- **Job:** stiffens the foot of an upright where it stands on the base plate of a slewing head.
- **Neighbours:** the upright's outer face is vertical and flat, 180 mm wide. The base plate is horizontal, 20 mm thick, and runs 40 mm out from that face. Both are structural steel.
- A weld runs along the corner between them and must stay whole.
- **Load:** a sideways arm rolls the head with 4.2 kN·m. Two uprights 260 mm apart share it, so this one is pulled or pushed along its length with 16 kN. Its own foot weld helps.
- **Room:** stay at least 3 mm inside the base plate's edge. The upright's face is free for 200 mm up.
- **Number:** 150 a year.

A 16 kN pull at the foot of the upright calls for a short triangular rib, welded to both faces. It is laser cut from 8 mm S355 and painted with the head.

The rib reaches 36 mm out, which leaves 4 mm of base plate for the weld round its end, and stands 55 mm high. An 8 mm cut across the inner corner lets the upright's own weld run through.

That leaves 28 mm of foot on the plate. If the rib took the whole 16 kN, the mean stress there would be 16,000 / (28 x 8) = 71 MPa, well under the steel's 355 MPa. The outer end and the top are blunt, 8 mm each, because a sharp tip would burn away under the torch.

The part in OpenSCAD (millimetres):

```openscad
// Side gusset.

$fn = 96;

thickness = 8;

linear_extrude(thickness)
    polygon([[8, 0], [36, 0], [36, 8], [8, 55], [0, 55], [0, 8]]);
```
